Oily steel pins of about 0.2 kg have to be lifted out of a bar bender by hand, often with gloves on, and this part is what the fingers hook into. It hangs in a 6 mm hole that crosses the pin's round head, 20 mm in diameter, 13 mm below its top; the hole's centre is the datum. It must swing freely over the head, drop to the side when let go, and never come off in use. Each machine has three such pins, which makes 9,000 a year.

A loop of 4 mm wire does this in one piece. It has 2 mm of play in the 6 mm hole, so it swings and falls aside by itself.

The shape is a triangle, 44 mm wide at the hole and 62 mm long, measured on the wire's middle line to its sharp corners. The wide base keeps the sides off the 20 mm head as the loop swings over the top. With the loop upright, about 30 mm is clear between the wires just above the head, enough for a gloved finger. The point gathers the pull on the middle, so the pin comes up straight.

Mild steel S235 is soft enough to be closed after fitting. The loop is bent open, one end is hooked into the hole, and the other is squeezed in until the ends stand 1 mm apart inside the head. The corners are bent to 4 mm on the middle line, and the wire is blackened.

The model, in CadQuery:

```python
"""Pull loop. Its ends lie on the y axis, its point on +x."""

import math

import cadquery as cq

WIRE_D, LOOP_W, LOOP_H, LOOP_R = 4, 44, 62, 4  # the wire's middle line, to its sharp corners
LOOP_GAP = 1  # between the wire's ends inside the head

slope = math.atan2(LOOP_W / 2, LOOP_H)  # of the long legs to the x axis
side_cut = LOOP_R / math.tan((math.pi / 2 - slope) / 2)  # from a sharp corner to where its bend starts
point_cut = LOOP_R / math.tan(slope)

side_y = LOOP_W / 2 - side_cut
leg_x, leg_y = side_cut * math.cos(slope), LOOP_W / 2 - side_cut * math.sin(slope)
point_x, point_y = LOOP_H - point_cut * math.cos(slope), point_cut * math.sin(slope)

wire = (
    cq.Workplane("XY")
    .moveTo(0, LOOP_GAP / 2)
    .lineTo(0, side_y)
    .tangentArcPoint((leg_x, leg_y), relative=False)
    .lineTo(point_x, point_y)
    .tangentArcPoint((point_x, -point_y), relative=False)
    .lineTo(leg_x, -leg_y)
    .tangentArcPoint((0, -side_y), relative=False)
    .lineTo(0, -LOOP_GAP / 2)
    .wire()
)

loop = cq.Workplane("XZ", origin=(0, LOOP_GAP / 2, 0)).circle(WIRE_D / 2).sweep(wire)

result = loop
```
